The robot holds itself to a turbine blade by suction, and this piece is the yielding wall of one suction section. Datum: the section's middle on the blade, x across, y along, z off the blade. A flat tray lies at z = 26. A 1 mm sliding foil, cut to your outline, goes between your piece and the blade. Glue holds your piece to the tray, and the foil to your piece. Neighbouring sections leave a space of 112 x 442 mm. One 17 mm air port opens in the tray at x = 0; it sits at y = -105 in one section and at y = 35 in the other, and the same piece must serve both. Screw heads with 9 mm washers lie 16 mm from the port on either side along y. At 15 kPa the section must pull at least 350 N. The blade curves across x at a 4.5 m radius and may be wet. We need 20 a year.

The piece has to seal on a slightly curved face and still leave enough open area to pull. I cut it by laser from closed-cell foam sheet, 438 x 108 mm and 25 thick, which fills the height between foil and tray. Open cells would let air through the ribs and soak up water. The blade falls only 54² / 9,000 = 0.3 mm at the edges, which the foam takes up.

Six cells of 80 x 56 mm stand at a pitch of 70, so both port positions fall in the middle of a cell, with room for the screw heads. Slots 12 mm wide join the cells, so one port empties them all. The open area is 6 x 80 x 56 + 5 x 12 x 14 = 27,700 mm², which pulls 416 N at 15 kPa. The long ribs are 14 mm wide. The stubs left beside each slot brace them against being sucked inward. Corners are rounded by 4 mm.

CAD program (CadQuery, mm):

```python
"""Middle pad. z = 0 is its face on the foil, 1 mm off the blade."""

import cadquery as cq

FOAM_T = 26
FOIL_T = 1
PAD_L = 438
MIDDLE_PAD_W = 108
RIB = 14
CELL_PITCH = 70
CELL_SLOT = 12
width = MIDDLE_PAD_W
thickness = FOAM_T - FOIL_T

result = (
    cq.Workplane("XY")
    .box(width, PAD_L, thickness, centered=(True, True, False))
    .faces(">Z")
    .workplane(origin=(0, 0, 0))
    .rarray(width, CELL_PITCH, 1, 6)
    .rect(width - 2 * RIB, CELL_PITCH - RIB)
    .cutThruAll()
    .faces(">Z")
    .workplane(origin=(0, 0, 0))
    .rect(CELL_SLOT, 5 * CELL_PITCH)
    .cutThruAll()
    .edges("|Z")
    .fillet(4)
)
```
